Please design a key for a toy-grade handcuff lock. It should carry a skull and crossbones that reads from both sides, with a bright finish.

Take the lock's floor as zero, on the key's axis. The cover's underside is at 3.5 mm and its outer face at 7 mm. Its keyhole is 6.5 mm across, with a slot 2.7 mm wide reaching 7.5 mm from the axis. Below the cover, a 5.4 mm bore guides the key. On the floor stands a cone, 2.8 mm across its base and 1.2 mm high, with sides 30° off the axis.

The key turns 27° clockwise between stops cut to the slot's width. On the way it must lift a catch whose flat underside starts 1.7 mm to one side of the axis, 2.7 to 8 mm out along the slot. That takes about 0.04 N·m, but people will twist with 0.5 N·m. Yearly need: 200,000.

A skull in relief on both faces is a job for die casting. The key is zinc alloy, parted through barrel, bit and bones, then plated with copper, nickel and chrome.

The barrel is 5 mm for the 5.4 mm bore. A conical hollow in its tip, formed by a slide, fits over the cone on the floor with 0.3 mm of room.

The bit reaches 7 mm from the axis and is 2.3 mm long and 1.5 mm thick, so it passes under the cover and lifts the catch. It could not take a hard twist: 0.5 N·m stopped at its tip would give 77 N × 4 mm / 0.863 mm³ = 357 MPa, over zinc's 220. So a heel 2.4 mm thick and 3 mm long, reaching 3.8 mm, meets the stops first.

The head is about 24 mm across the bones, which gives the fingers a grip. The rims of the eye sockets are drafted along the pull to leave the die.

The model, in FreeCAD:

```python
"""Key, lying down: its tip, which stands on the lock's floor, is at the origin, the skull toward +Y and the bit toward +X.
The skull has a second face on its underside"""

import math

import FreeCAD as App
import Part
from FreeCAD import Vector

CORE_DRAFT = 3
PLAY = 0.3  # in running fits, before plating
KEYWAY_W = 2.7
KEY_POST_D, KEY_POST_H, KEY_POST_TAPER = 2.8, 1.2, 30  # centres the key's hollow tip
BARREL_D, BARREL_L, TIP_CHAMFER = 5, 31, 0.3
BIT_REACH, BIT_L, BIT_T, KEY_CORNER = 7, 2.3, 1.5, 0.5
HEEL_REACH, HEEL_L, HEEL_T = 3.8, 3, KEYWAY_W - PLAY  # the bit's root takes a hard twist against the stops
BROW_Y, BROW = 42, (3.8, 8, 2.2)  # height, radius of the dome, radius of the edge
FACE_Y, FACE = 37.5, (3.3, 7, 2.2)
PIP_Y, PIP = 47.6, (1.2, 3, 0.9)
CHEEK_X, CHEEK_Y, CHEEK_R = 3.7, 36.2, 2.3
CHIN_Y, CHIN_W, CHIN_L, CHIN_H, CHIN_EDGE = 32.2, 8.6, 5.6, 2.8, 1.2
GRIN_TEETH, GRIN_PITCH, GRIN_GROOVE = 6, 1.1, 0.35
SOCKET_AT, SOCKET_TILT, SOCKET_R, SOCKET_RIM = (2.9, 40, 2.8), (13, 19), 2.2, 0.5
SOCKET_PIT = (0.3, 2.2, 3)  # a cone: small radius, large radius, length
NOSTRIL_Y, NOSTRIL_W, NOSTRIL_L, NOSTRIL_DEPTH, NOSTRIL_DRAFT = 36.3, 3.5, 4.5, 1.8, 10
BONES_Y, BONE_CLEFT = 35.5, 1.5
BONES = [(28, 10.3, 3, 2, 0.9, 3), (-30, 11.5, 2.4, 1.4, 1.3, 10)]  # angle, reach, thickness, knuckle radius and offset, flare

ORIGIN = Vector(0, 0, 0)
X_AXIS, Y_AXIS, Z_AXIS = Vector(1, 0, 0), Vector(0, 1, 0), Vector(0, 0, 1)


def pebble(height, dome, edge):
    """A round body with a dome on each side."""
    drop = dome - height  # from the middle to the centre of a dome
    edge_x = math.sqrt((dome - edge) ** 2 - drop**2)
    x, z = edge_x * dome / (dome - edge), drop * edge / (dome - edge)  # where dome and edge meet
    half = math.atan2(edge_x, drop) / 2
    mid_x, mid_z = dome * math.sin(half), dome * math.cos(half) - drop
    top, bottom = Vector(0, 0, height), Vector(0, 0, -height)
    upper, lower = Vector(x, 0, z), Vector(x, 0, -z)
    outline = [
        Part.Arc(top, Vector(mid_x, 0, mid_z), upper).toShape(),
        Part.Arc(upper, Vector(edge_x + edge, 0, 0), lower).toShape(),
        Part.Arc(lower, Vector(mid_x, 0, -mid_z), bottom).toShape(),
        Part.makeLine(bottom, top),
    ]
    return Part.Face(Part.Wire(outline)).revolve(ORIGIN, Z_AXIS, 360)


def bone_end(reach, thick, knuckle, spread, flare):
    # centres of the flare and the cleft, and where their arcs meet the knuckle
    flare_y = thick / 2 + flare
    flare_x = reach - math.sqrt((knuckle + flare) ** 2 - (flare_y - spread) ** 2)
    part = knuckle / (knuckle + flare)
    neck_x, neck_y = reach + (flare_x - reach) * part, spread + (flare_y - spread) * part
    part = knuckle / (knuckle + BONE_CLEFT)
    cleft_centre = reach + math.sqrt((knuckle + BONE_CLEFT) ** 2 - spread**2)
    cleft_x = reach + (cleft_centre - reach) * part
    cleft_y = spread * (1 - part)
    # middle of the flare's arc
    half = math.atan2(reach - flare_x, flare_y - spread) / 2
    mid_x, mid_y = flare_x + flare * math.sin(half), flare_y - flare * math.cos(half)
    points = [
        Vector(x, y, -thick / 2)
        for x, y in (
            (0, -thick / 2),
            (flare_x, -thick / 2),
            (mid_x, -mid_y),
            (neck_x, -neck_y),
            (reach, -spread - knuckle),
            (cleft_x, -cleft_y),
            (cleft_centre - BONE_CLEFT, 0),
            (cleft_x, cleft_y),
            (reach, spread + knuckle),
            (neck_x, neck_y),
            (mid_x, mid_y),
            (flare_x, thick / 2),
            (0, thick / 2),
        )
    ]
    outline = [Part.makeLine(points[0], points[1])]
    outline += [Part.Arc(*points[i : i + 3]).toShape() for i in range(1, 11, 2)]
    outline += [Part.makeLine(points[11], points[12]), Part.makeLine(points[12], points[0])]
    bone = Part.Face(Part.Wire(outline)).extrude(Vector(0, 0, thick))
    # all around the top and the bottom, except at the root
    rims = [e for e in bone.Edges if abs(e.CenterOfMass.z) > 0.01 and e.CenterOfMass.x > 0.01]
    return bone.makeFillet(0.45 * thick, rims)


def socket_rim(socket):
    """A mound with a tilted top; its sides run down into the skull along the die's pull."""
    x, y, z = socket.Base
    above = Part.makeBox(4 * SOCKET_R, 4 * SOCKET_R, 2 * z, Vector(-2 * SOCKET_R, -2 * SOCKET_R, SOCKET_RIM))
    above.Placement = socket
    top_r = SOCKET_R - 2 * z * math.tan(math.radians(CORE_DRAFT))
    mound = Part.makeCone(SOCKET_R, top_r, 2 * z, Vector(x, y, 0)).cut(above)
    top = max(mound.Faces, key=lambda face: face.CenterOfMass.z)
    return mound.makeFillet(SOCKET_RIM, top.Edges)


def flipped(part):
    """The part, turned over to the other face of the skull."""
    return part.rotated(ORIGIN, Y_AXIS, 180)


(x, y, z), (nod, roll) = SOCKET_AT, SOCKET_TILT
sockets = [
    App.Placement(Vector(side * x, y, z), App.Rotation(X_AXIS, nod) * App.Rotation(Y_AXIS, side * roll))
    for side in (1, -1)
]

# jaw and teeth
end_x, end_r = (CHIN_W - CHIN_L) / 2, CHIN_L / 2
right_front, right_back = Vector(end_x, CHIN_Y - end_r, -CHIN_H), Vector(end_x, CHIN_Y + end_r, -CHIN_H)
left_front, left_back = Vector(-end_x, CHIN_Y - end_r, -CHIN_H), Vector(-end_x, CHIN_Y + end_r, -CHIN_H)
slot = Part.Wire(
    [
        Part.makeLine(left_front, right_front),
        Part.Arc(right_front, Vector(CHIN_W / 2, CHIN_Y, -CHIN_H), right_back).toShape(),
        Part.makeLine(right_back, left_back),
        Part.Arc(left_back, Vector(-CHIN_W / 2, CHIN_Y, -CHIN_H), left_front).toShape(),
    ]
)
key = Part.Face(slot).extrude(Vector(0, 0, 2 * CHIN_H))
key = key.makeFillet(CHIN_EDGE, [e for e in key.Edges if abs(e.CenterOfMass.z) > 0.01])
groove_d = GRIN_GROOVE * math.sqrt(2)  # over the corners
corners = [(groove_d / 2, 0), (0, groove_d / 2), (-groove_d / 2, 0), (0, -groove_d / 2), (groove_d / 2, 0)]
for side_z in (CHIN_H, -CHIN_H):
    bite = Part.makePolygon([Vector(-CHIN_W / 2, CHIN_Y + u, side_z + v) for u, v in corners])
    key = key.cut(Part.Face(bite).extrude(Vector(CHIN_W, 0, 0)))
    for i in range(GRIN_TEETH - 1):
        gap_x = (i - (GRIN_TEETH - 2) / 2) * GRIN_PITCH
        gap = Part.makePolygon([Vector(gap_x + u, CHIN_Y - CHIN_L / 2, side_z + v) for u, v in corners])
        key = key.cut(Part.Face(gap).extrude(Vector(0, CHIN_L, 0)))

# barrel and bit
barrel = Part.makeCylinder(BARREL_D / 2, BARREL_L).rotated(ORIGIN, X_AXIS, -90)
barrel = barrel.makeChamfer(TIP_CHAMFER, [e for e in barrel.Edges if e.CenterOfMass.y < 0.01])
key = key.fuse(barrel)
for reach, length, thick in ((BIT_REACH, BIT_L, BIT_T), (HEEL_REACH, HEEL_L, HEEL_T)):
    bit = Part.makeBox(reach, length, thick, Vector(0, 0, -thick / 2))
    long_edges = [e for e in bit.Edges if abs(e.CenterOfMass.y - length / 2) < 0.01]
    key = key.fuse(bit.makeFillet(KEY_CORNER, long_edges))

# hollow for the key post
hollow_r, hollow_h = (KEY_POST_D + 2 * PLAY) / 2, KEY_POST_H + PLAY
hollow_top = hollow_r - hollow_h * math.tan(math.radians(KEY_POST_TAPER))
key = key.cut(Part.makeCone(hollow_r, hollow_top, hollow_h, ORIGIN, Y_AXIS))

for along, sizes in ((BROW_Y, BROW), (FACE_Y, FACE), (PIP_Y, PIP)):
    key = key.fuse(pebble(*sizes).translated(Vector(0, along, 0)))

cheek = Part.makeSphere(CHEEK_R).rotated(ORIGIN, X_AXIS, 90)
features = [cheek.translated(Vector(CHEEK_X, CHEEK_Y, 0))]
for angle, *sizes in BONES:
    features.append(bone_end(*sizes).rotated(ORIGIN, Z_AXIS, angle).translated(Vector(0, BONES_Y, 0)))
features += [socket_rim(socket) for socket in sockets]
for feature in features:
    key = key.fuse(feature).fuse(flipped(feature))

small_r, large_r, pit_l = SOCKET_PIT
for socket in sockets:
    pit = Part.makeCone(small_r, large_r, pit_l, Vector(0, 0, -pit_l / 2))
    pit.Placement = socket
    key = key.cut(pit).cut(flipped(pit))

nostril_h = math.sqrt(NOSTRIL_L**2 - (NOSTRIL_W / 2) ** 2)
# centres of the round corners, and the directions in which the sides face
foot_x = NOSTRIL_W / 2 - KEY_CORNER * (NOSTRIL_W / 2 + NOSTRIL_L) / nostril_h
foot_y = NOSTRIL_Y - nostril_h / 3 + KEY_CORNER
apex_y = NOSTRIL_Y + 2 * nostril_h / 3 - KEY_CORNER * NOSTRIL_L / (NOSTRIL_W / 2)
down = Vector(0, -1, 0)
right = Vector(nostril_h / NOSTRIL_L, NOSTRIL_W / 2 / NOSTRIL_L, 0)
left = Vector(-nostril_h / NOSTRIL_L, NOSTRIL_W / 2 / NOSTRIL_L, 0)


def nostril_outline(z, radius):
    arcs = []
    for x, y, before, after in (
        (foot_x, foot_y, down, right),
        (0, apex_y, right, left),
        (-foot_x, foot_y, left, down),
    ):
        centre = Vector(x, y, z)
        middle = (before + after).normalize()
        arcs.append((centre + before * radius, centre + middle * radius, centre + after * radius))
    edges = []
    for arc, following in zip(arcs, arcs[1:] + arcs[:1]):
        edges += [Part.Arc(*arc).toShape(), Part.makeLine(arc[2], following[0])]
    return Part.Wire(edges)


inner_corner = KEY_CORNER - NOSTRIL_DEPTH * math.tan(math.radians(NOSTRIL_DRAFT))
nostril = Part.makeLoft(
    [nostril_outline(-BROW[0], KEY_CORNER), nostril_outline(-BROW[0] + NOSTRIL_DEPTH, inner_corner)],
    True,  # solid
    True,  # ruled
)
key = key.cut(nostril).cut(flipped(nostril))

result = key.removeSplitter()
Part.show(result)
```
